One piece must hold up both the keyboard tray and the screen of an operator's station, and pass their load to a swing arm.

Datum: middle of the tray's rear edge, on its upper surface; "behind" is away from the user.
- Tray: 1.5 mm sheet, 276 mm deep, carried from below. Someone may lean 250 N on its front edge.
- Screen: 3.4 kg, on a tilt head with four M5 threads, 36 mm apart across and 44 mm in height, centred 365 mm above the datum. The tilt head's seat lies 130 to 180 mm behind it.
- Swing arm: a hollow 30 mm square steel bar, cut square. It comes from a point 198 mm behind and 40 mm below, and rises forward at 30°.
- The user's hands reach its edges. It is too long for a 300 mm deburring drum.
- 50 a year.

Tray, bar and screen lie in one upright plane, so a single strip can run past all three: S235 plate, 100 mm wide, laser cut and bent twice.

The toe runs forward under the tray almost to its front edge, where the lean comes. The strip then rises 30° off upright, so the arm's bar meets it squarely and can be welded all round. A second bend brings it upright, with its front face 156 mm behind the tray's edge, for the tilt head's four 5.5 mm holes.

The lean on the tray sets the thickness. Just below the bar's weld, 250 N at 312 mm is 78 N m; on 100 x 6 mm that is 130 MPa. A 4 mm strip would see 292 MPa, above the yield of 235. Both bends have an inner radius of 8 mm, so one tool does them. The edges are broken 0.3 mm by hand before welding and coating.

The model, in CadQuery:

```python
"""Monitor column."""

import math
import cadquery as cq

SKIN = 1.5
EDGE_BREAK = 0.3
COLUMN_W, COLUMN_T, COLUMN_R, COLUMN_Y, COLUMN_LEAN, COLUMN_KNEE, COLUMN_TOP, COLUMN_TOE = 100, 6, 8, 12, 30, 250, 430, -270
MONITOR_Z = 365
TILT_SCREWS = (36, 44)
CLEAR = {3: 3.4, 4: 4.5, 5: 5.5, 6: 6.6, 8: 9, 10: 11}

COLUMN_LOW = -SKIN - COLUMN_T / 2
COLUMN_BACK = COLUMN_Y + (COLUMN_KNEE - COLUMN_LOW) * math.tan(math.radians(COLUMN_LEAN))

# Corners of the sheet's section, as (y, z), on the inner and the outer side of the bends
half = COLUMN_T / 2
foot_shift = half * math.tan(math.radians((90 - COLUMN_LEAN) / 2))
knee_shift = half * math.tan(math.radians(COLUMN_LEAN / 2))
foot_inner = (COLUMN_Y - foot_shift, COLUMN_LOW + half)
foot_outer = (COLUMN_Y + foot_shift, COLUMN_LOW - half)
knee_inner = (COLUMN_BACK - half, COLUMN_KNEE + knee_shift)
knee_outer = (COLUMN_BACK + half, COLUMN_KNEE - knee_shift)

column = (
    cq.Workplane("YZ")
    .polyline([
        (COLUMN_TOE, COLUMN_LOW - half),
        foot_outer,
        knee_outer,
        (COLUMN_BACK + half, COLUMN_TOP),
        (COLUMN_BACK - half, COLUMN_TOP),
        knee_inner,
        foot_inner,
        (COLUMN_TOE, COLUMN_LOW + half),
    ])
    .close()
    .extrude(COLUMN_W / 2, both=True)
)

# Bends
for (y, z), radius in [
    (foot_inner, COLUMN_R),
    (foot_outer, COLUMN_R + COLUMN_T),
    (knee_inner, COLUMN_R),
    (knee_outer, COLUMN_R + COLUMN_T),
]:
    column = column.edges(cq.selectors.NearestToPointSelector((0, y, z))).fillet(radius)

# Both sides of the cut faces, without the short edges across the thickness
column = column.edges(
    "((<X or >X) exc (<Y or >Z)) or ((<Y or >Z) and |X)"
).chamfer(EDGE_BREAK)

# Screw holes for the monitor's tilt
screws = (
    cq.Workplane("XZ", origin=(0, COLUMN_BACK + COLUMN_T, MONITOR_Z))
    .rarray(*TILT_SCREWS, 2, 2)
    .circle(CLEAR[5] / 2)
    .extrude(2 * COLUMN_T)
)

result = column.cut(screws)
```
